A hand punch must stay shut in a drawer, and one thumb should lock and free it. The part turns on a pin on the upper handle's back wall. Datum: the punch's pivot, mm, seen from the front, z forward.

- Pin: 4.0 in diameter at (20, 2.8). Washers, one of them waved so that its friction holds the part where it is turned, put the part's inner face at z = -8.25. The handle's wall is at z = -6.75 and its top edge at about y = 8.8 near x = 11.
- Stud on the other handle: 4.5 in diameter, reaching back to z = -10.75. Its centre is at (22.2, -20.7) when locked and at (23.0, -19.9) when the handles are squeezed fully shut.

The return spring pulls the stud away with about 10 N when locked, and must not throw the part off. In use the part has to stay up along the handle, with a firm stop, where the thumb finds it. 100,000 a year.

One stamping can be hook, stop and thumb tab. I use 1.52 mm C45 sheet, cut and bent soft, then hardened to 45 HRC and nickel plated.

In use the arm lies back along the handle. Turned 75° down, its throat meets the stud with the handles squeezed shut. When the hand lets go, the stud moves about 1.1 mm and seats behind the beak. The beak slopes so that the spring's pull draws the hook in.

Above the pin the sheet is bent twice: forward over the handle's top, then up. The shelf this makes has its underside at 8.8 mm and lands on the handle, which is the stop for the raised latch. It also brings the tab to the middle of the handle, where the thumb is, standing up to 21 mm above the datum. The pin hole is 4.2 mm, for 0.2 mm of play. Outside corners are rounded for the fingers.

The model, in CadQuery:

```python
"""Latch, as it lies along the handle. x and y count from the punch's pivot; z = 0 is the part's back face, at z = -9.77 from the pivot."""

import cadquery as cq

SHEET = 1.52
BEND_R = 2.5 * SHEET  # outside; the tightest that C45 takes
BEYOND = 110  # the bent sheet runs on past its outline, which then trims it
ANVIL_LEVER_W = 13.5
LATCH_TAB = [(13.5, 13, 0), (11.7, 21, 0.9), (9.5, 21, 0.9), (8, 13.3, 1), (10.8, 13, 0)]
SHELF, TAB_AT = 8.8, 1  # the tab is cranked over the handle's back: that shelf is the stop of the stowed latch
LATCH_BODY = [(10.8, 6.2, 0), (10.8, 4.2, 2), (16.5, -1.6, 4), (23, -1.6, 4), (28, 2.1, 4), (47.2, 2.1, 2), (44.5, -4.1, 0.8), (50.5, -4.9, 2), (50.5, 5, 3), (30, 7.4, 20),
              (17.5, 7.2, 2), (13.5, 4.3, 0.8), (13.5, 6.2, 0)]
LATCH_AT = (20, 2.8)
LATCH_HOLE = 4.2
PLAIN_T = 0.8
WAVE_ROOM = 0.7
LATCH_BACK = ANVIL_LEVER_W / 2 + PLAIN_T + WAVE_ROOM + SHEET


def rounded(corners):
    """A sketch from its corners (x, y, radius)."""
    points = [c[:2] for c in corners]
    face = cq.Sketch().polygon(points + points[:1])
    for x, y, radius in corners:
        if radius:
            face.vertices(cq.selectors.NearestToPointSelector((x, y, 0))).fillet(radius).reset()
    return face


top, crank = SHELF + SHEET, LATCH_BACK + TAB_AT - SHEET / 2
section = rounded([
    (-BEYOND, 0, 0),
    (top, 0, BEND_R),
    (top, crank, BEND_R - SHEET),
    (BEYOND, crank, 0),
    (BEYOND, crank + SHEET, 0),
    (SHELF, crank + SHEET, BEND_R),
    (SHELF, SHEET, BEND_R - SHEET),
    (-BEYOND, SHEET, 0),
])
outline = rounded(LATCH_TAB + LATCH_BODY).push([LATCH_AT]).circle(LATCH_HOLE / 2, mode="s").reset()

latch = (
    cq.Workplane("YZ")
    .placeSketch(section)
    .extrude(BEYOND)
    .intersect(cq.Workplane("XY").placeSketch(outline).extrude(BEYOND))
)

result = latch
```
